Each wheel of a 19 kg robot runs on its own 10 mm shaft, and this part holds that shaft's two 6000 bearings (10 x 26 x 8 mm) to the frame. There are four per robot and eight a year.

The frame offers two upright 12.7 mm square tubes, 56.7 mm high and 130 mm apart on centres. Take the tubes' outer faces as datum. The axle lies 42 mm from one tube's centre and 88 mm from the other's, at mid height. The wheel's middle is 35.65 mm outside the datum, and its side plate starts at 12.6 mm. The heads of two screws in its hub, on a 47 mm circle, reach in to 7.6 mm. A shaft coupling begins 15.8 mm inside. The shaft has a collar that bears on the outer bearing, and a clip behind the inner one, 20.1 mm from the collar.

Worst load is 125 N upward, up to 16 mm either side of the wheel's middle, together with 38 N sideways where the wheel meets the floor, 76 mm below the axle. The motor side gives no support. Shaft and bearings should go in and out from the wheel's side, as one unit with the part. Dry indoor court.

The wheel overhangs, so the two bearings must take a moment as well as the load. I use the depth that there is: a 20 mm body with a seat in each face puts the bearing centres 12 mm apart. The two loads make up to 9.1 N m about the outer one, so the inner bearing sees 760 N and the outer 885 N. On a 26 x 8 mm seat that is 4.3 MPa, which nylon takes easily, so the block is milled from PA6.

A 4 mm web with a 22 mm bore separates the seats and gives both outer rings a shoulder. The seats are 0.08 mm under size for a press fit.

The body is 117 mm long and drops between the tubes with 0.3 mm of play. At each end a 6 mm flange laps the tube's outer face and takes two M4 bolts, so the whole unit comes out toward the wheel.

CAD program (CadQuery, mm):

```python
"""Bearing block. Two bearings carry the wheel by themselves, with a web between them; z runs inward from the flanges' outer face."""

import cadquery as cq

TUBE = 12.7
HALF = TUBE / 2
CLEAR = {3: 3.4, 4: 4.5, 5: 5.5}  # clearance holes
LEAD_IN = 0.4
SEAT_PRESS = {"aluminium": 0.012, "PA6": 0.08}  # bearings in their seats; the web and the shaft's collar and clip also shut each one in
BOX = 130.0  # between the two tubes' centres
NEAR = 42.0  # from the nearer of them to the axle
BRG_6000 = (10.0, 26.0, 8.0)
BLOCK_H = 56.0
BLOCK_BORE = 22.0
BEARING_BLOCK_T, BLOCK_LAP, BLOCK_PLAY, LAP_BOLT_Z = 20.0, 6.0, 0.3, 7.0  # a flange at each end laps a tube
ON_BASE = (True, True, False)


def bearing_seat(body, face, bearing, shoulder, material="PA6"):
    """A seat for a ball bearing in the given face, with a through hole under it."""
    d = bearing[1] - SEAT_PRESS[material]
    return (
        body.faces(face)
        .workplane(origin=(0, 0, 0))
        .cboreHole(shoulder, d, bearing[2])
        .edges("%CIRCLE")
        .edges(face)
        .chamfer(LEAD_IN)
    )


BLOCK_ENDS = (HALF - NEAR, BOX - NEAR - HALF)  # the tubes' facing sides, from the axle; another block, farther in, sets the gap between them
BLOCK_MIDDLE = sum(BLOCK_ENDS) / 2
LAP_SHOULDERS = (BLOCK_ENDS[0] + BLOCK_PLAY, BLOCK_ENDS[1])
LAP_BOLTS = [(x, s * LAP_BOLT_Z) for x in (-NEAR, BOX - NEAR) for s in (-1, 1)]

block = (
    cq.Workplane("XY")
    .center(BLOCK_MIDDLE, 0)
    .box(BOX + TUBE, BLOCK_H, BLOCK_LAP, centered=ON_BASE)
    .union(
        cq.Workplane("XY")
        .center(sum(LAP_SHOULDERS) / 2, 0)
        .box(LAP_SHOULDERS[1] - LAP_SHOULDERS[0], BLOCK_H, BEARING_BLOCK_T, centered=ON_BASE)
    )
)
for face in (">Z", "<Z"):
    block = bearing_seat(block, face, BRG_6000, BLOCK_BORE)

lap_holes = cq.Workplane("XY").pushPoints(LAP_BOLTS).circle(CLEAR[4] / 2).extrude(BLOCK_LAP)
block = block.cut(lap_holes)

result = block
```
